Job: a fixed guard around a moving bellows in a wafer chamber, working with a guard tube that travels outside it. Datum z = 0 is the pocket floor it stands on. The bellows is 47 mm across with 48 mm end rings. At its foot is a clamped flange, 51.1 mm across from z = 1.2 up to 10.5, with a 49 mm foot beneath. There is no room for screws. The travelling tube has a 60 mm bore, and its lower edge rises to z = 77, or 80 at the highest setting. The two guards must still overlap there and never touch. When open, the fork above comes down to z = 75, but has a groove in its underside, 48 to 54 mm in diameter and 7.5 deep. Keep 2 mm clear of it along the stroke. High vacuum, no load beyond its own weight, 400 a year.

With the fork down at z = 75, a plain sleeve could only be 73 mm high, and the outer tube would lift clear of it. The groove in the fork solves this. The full 56 mm diameter stops at z = 73, and a 52.8 mm neck carries on to 80.5. The neck runs into the groove with 2 mm left above it and 0.6 mm outside. At the highest setting the guards still overlap by 0.5 mm.

The 51.2 mm bore slips over the flange and centres on it, with 1.6 mm to the bellows' end rings. The neck's wall is then 0.8 mm, enough for a part that carries nothing. Outside, 2 mm remains to the travelling tube.

A lip at the bottom, 49.1 mm inside and 1 mm thick, lies under the flange, which holds the sleeve captive without screws. The gap there is 1.2 mm. A lip of that thickness would have no play, and one made 0.1 mm thicker still would hold the flange's foot, with its vacuum seal, 0.1 mm off its seat. So the lip's top face is at z = 1, with a tolerance of +0/-0.1 mm on its thickness, which leaves 0.2 mm of play or a little more. The sleeve's own weight keeps it on the pocket floor, so the play takes nothing from the 2 mm under the fork. The part is turned from 304 tube, which suits vacuum, and polished so that it wipes clean.

The model, in FreeCAD:

```python
"""Inner sleeve."""

import FreeCAD as App
import Part
from FreeCAD import Vector

LEAD_IN, SMALL_LEAD_IN = 0.5, 0.3
TRAVEL_OPEN = 50
END_GAP = 2  # left at the open end for the bumper's give and the fork's lowest setting
TUBE_L = 180
POCKET_FLOOR = 102
GUIDE_FLANGE_D = 51.1
SLEEVE_OD, SLEEVE_ID = 56, GUIDE_FLANGE_D + 0.1
SLEEVE_NECK_D = 52.8  # runs into the fork's groove when open
SLEEVE_LIP_D, SLEEVE_LIP_T = 49.1, 1  # captive in the 1.2 gap under the guide; thickness +0/-0.1, so that it never lifts the guide's seal
SLEEVE_Z = TUBE_L + POCKET_FLOOR
FORK_Z = TUBE_L + 234
FORK_SPIGOT_L = 7
FORK_GROOVE_DEPTH = 7.5
SLEEVE_SHOULDER = FORK_Z - FORK_SPIGOT_L - TRAVEL_OPEN - END_GAP - SLEEVE_Z
SLEEVE_L = SLEEVE_SHOULDER + FORK_GROOVE_DEPTH


def half_section(points):
    """The half section of a round piece, from (diameter, z) corners."""
    corners = [Vector(d / 2, 0, z) for d, z in points]
    return Part.Face(Part.makePolygon(corners + corners[:1]))


def pilot(d, start, end):
    """A spigot from a shoulder at start to its chamfered end."""
    back = LEAD_IN if end < start else -LEAD_IN
    return [(d, start), (d, end + back), (d - 2 * LEAD_IN, end)]


SLEEVE_OUTSIDE = [(SLEEVE_NECK_D - 2 * SMALL_LEAD_IN, SLEEVE_L), (SLEEVE_NECK_D, SLEEVE_L - SMALL_LEAD_IN), (SLEEVE_NECK_D, SLEEVE_SHOULDER), *pilot(SLEEVE_OD, 0, SLEEVE_SHOULDER)[::-1]]
SLEEVE_BORE = [(SLEEVE_ID + 2 * SMALL_LEAD_IN, SLEEVE_L), (SLEEVE_ID, SLEEVE_L - SMALL_LEAD_IN), (SLEEVE_ID, SLEEVE_LIP_T), (SLEEVE_LIP_D + 2 * SMALL_LEAD_IN, SLEEVE_LIP_T), (SLEEVE_LIP_D, SLEEVE_LIP_T - SMALL_LEAD_IN), (SLEEVE_LIP_D, 0)]

sleeve = half_section([*SLEEVE_OUTSIDE[::-1], *SLEEVE_BORE]).revolve(Vector(0, 0, 0), Vector(0, 0, 1), 360)

result = sleeve
Part.show(result)
```
